The back of a wooden cabinet is closed by three panels side by side; this one sits at either end. Sizes in mm.

- It must serve both ends as one part: 4,000 a year.
- Outer edge: enters a groove in the cabinet side, 5 wide and 4 deep, and is fixed there. Take that groove's floor as the datum.
- Top and bottom: grooves 5 wide and 7.5 deep, 575 between their floors. All grooves are centred 6.8 in front of the cabinet's rear face, and the panel may not stand out behind that face.
- Inner edge: the middle panel's rear tongue, 4.4 thick, starts 385 from the datum. Its full 9 thickness starts at 409.
- The middle panel's edge can move 2.5 towards this one in damp weather.
- Wood moisture starts near 8 % and may rise 4 points or fall 2. No gap may open through the back.

Swelling decides the width. The panel is solid ash with upright grain, 9 mm thick, so it grows sideways: 398 x 0.28 % x 4 points = 4.5 mm. The neighbour adds 2.5, making 7 mm at the seam. At 398 wide, the panel stops 11 mm short of the neighbour's thick part. It still overlaps the neighbour's tongue by 13 mm, which covers shrinkage.

Rebates on the rear face leave a 4.4 mm tongue all round, an easy fit in the 5 mm grooves. The rebate is 24 wide at the lap, 4.5 at the fixed edge and 8 at top and bottom, so each shoulder stays at least 0.5 clear of its groove's mouth. The height of 574 leaves 1 mm between the groove floors.

All the rebates are on one face, so the router cuts them in one set-up. The panel is the same top and bottom; turned end for end, it fits the other side of the cabinet.

The model, in FreeCAD:

```python
"""Outer back. Rebated all round on its rear face; the lap is at +x.

The origin is at mid-width and mid-height on the rear face; the datum, the side groove's floor, is at x = -199.
"""

import FreeCAD as App
import Part
from FreeCAD import Vector

BACK_W, BACK_H, BACK_T, TONGUE, LAP = 398, 574, 9, 4.4, 24  # each lap leaves 11 to swell and 13 to shrink
GROOVE_DEPTH = 7.5
SIDE_GROOVE_DEPTH = 4
TONGUE_ROOM = 0.5

edge = SIDE_GROOVE_DEPTH + TONGUE_ROOM
back = Part.makeBox(BACK_W, TONGUE, BACK_H, Vector(-BACK_W / 2, -BACK_T, -BACK_H / 2))
field_h = BACK_H - 2 * (GROOVE_DEPTH + TONGUE_ROOM)
field = Part.makeBox(
    BACK_W - edge - LAP, BACK_T, field_h, Vector(-BACK_W / 2 + edge, -BACK_T, -field_h / 2)
)

result = back.fuse(field).removeSplitter()
Part.show(result)
```
